- Male half of a press-stud joint that both holds toy circuit blocks together and carries their current, up to 0.9 A.
- 560,000 a year.
- Datum: the face it stands on, z = 0.
- Mating socket: mouth 4.4 mm; it comes to rest at z = 1.0. Two spring wires, 0.6 mm thick and 3.2 mm apart, cross it between z = 1.35 and 1.95. The head it is made for is 4 mm across.
- Below: a stack of plastic and board or brass, 2.6 mm thick, then a 0.3 mm socket, tag or washer. All have 2.2 mm holes. The stud has to clamp the stack for good and make contact with its lowest layer.
- The plastic in the stack must not crack when the stud is fitted.
- Should let go at roughly 5 to 15 N, after many hundreds of cycles.

At more than half a million a year, turning would cut most of the bar into chips, because the flange is 7 mm and the shank 2. So the stud is headed from brass wire, its neck rolled in, and then nickel plated against wear and tarnish.

The head is 4 mm across with a rounded top that spreads the spring wires. They drop into a 3.4 mm neck, and the slope from neck to head lets them ride out again on a pull. The release force is to be tested. If the neck were no wider than the 3.2 mm gap between the wires, they would only touch it once home, and no spring force would keep the contact closed for the 0.9 A. At 3.4 mm, the neck keeps each wire sprung by 0.1 mm.

The socket rests on a 4.8 mm step at z = 1.0. Below it, the 7 mm flange spreads the load on the plastic.

The shank's end is hollow, bored 1.4 mm, which leaves a 0.3 mm wall. That wall rolls over to a 3 mm rim under the stack at an estimated 450 N. A solid end would have to be upset, which takes more force and swells the shank against the plastic.

The model, in OpenSCAD:

```openscad
// Stud.

$fn = 96;

STUD_FLANGE_D = 7;
STUD_STEP_D = 4.8;
STUD_NECK_D = 3.4;  // the neck keeps the socket's wires, 3.2 apart, sprung by 0.1 each
STUD_HEAD_D = 4;
STUD_SEAT = 1;
STUD_H = 4;
SHANK_D = 2;
SHANK_BORE = 1.4;
CLINCH_D = 3;
CLINCH_H = 0.3;
GRIP = 2.6;
SOCKET_T = 0.3;

function unit(v) = v / norm(v);

// The points of the arc of radius r that rounds corner b between its neighbours a and c.
function rounded(a, b, c, r) =
    let (
        u = unit(a - b),
        v = unit(c - b),
        angle = acos(u * v),
        centre = b + unit(u + v) * r / sin(angle / 2),
        start = b + u * r / tan(angle / 2) - centre,
        from = atan2(start.y, start.x),
        sweep = sign(cross(-u, v)) * (180 - angle),
        steps = ceil($fn / 4)
    )
    [for (i = [0 : steps]) centre + r * [cos(from + sweep * i / steps), sin(from + sweep * i / steps)]];

// A polygon of [x, y] or [x, y, corner radius].
module outline(corners) {
    n = len(corners);
    xy = [for (c = corners) [c.x, c.y]];
    polygon([
        for (i = [0 : n - 1])
            each len(corners[i]) == 3
                ? rounded(xy[(i + n - 1) % n], xy[i], xy[(i + 1) % n], corners[i][2])
                : [xy[i]]
    ]);
}

// Revolves a profile of [r, z] or [r, z, corner radius] about the upright axis.
module turned(profile) {
    rotate_extrude() outline(profile);
}

// The profile from the flange's underside at top, down the shank, round the rolled rim and up into the hollow end.
function clinched_shank(top) =
    let (under = -GRIP - SOCKET_T)
    [
        [SHANK_D / 2, top],
        [SHANK_D / 2, under],
        [CLINCH_D / 2, under],
        [CLINCH_D / 2, under - CLINCH_H, 0.2],
        [SHANK_BORE / 2, under - CLINCH_H, 0.4],
        each SHANK_HOLLOW
    ];

SHANK_HOLLOW = [[SHANK_BORE / 2, 0.1 - GRIP], [0, 0.4 - GRIP]];
STUD_TOP = [
    [0, STUD_H],
    [STUD_HEAD_D / 2, STUD_H, 1.5],
    [STUD_HEAD_D / 2, 2.3],
    [STUD_NECK_D / 2, 1.85],
    [STUD_NECK_D / 2, STUD_SEAT],
    [STUD_STEP_D / 2, STUD_SEAT],
    [STUD_STEP_D / 2 + 0.3, 0.55],
    [STUD_FLANGE_D / 2, 0.5, 0.3],
    [STUD_FLANGE_D / 2, 0]
];

turned(concat(STUD_TOP, clinched_shank(0)));
```
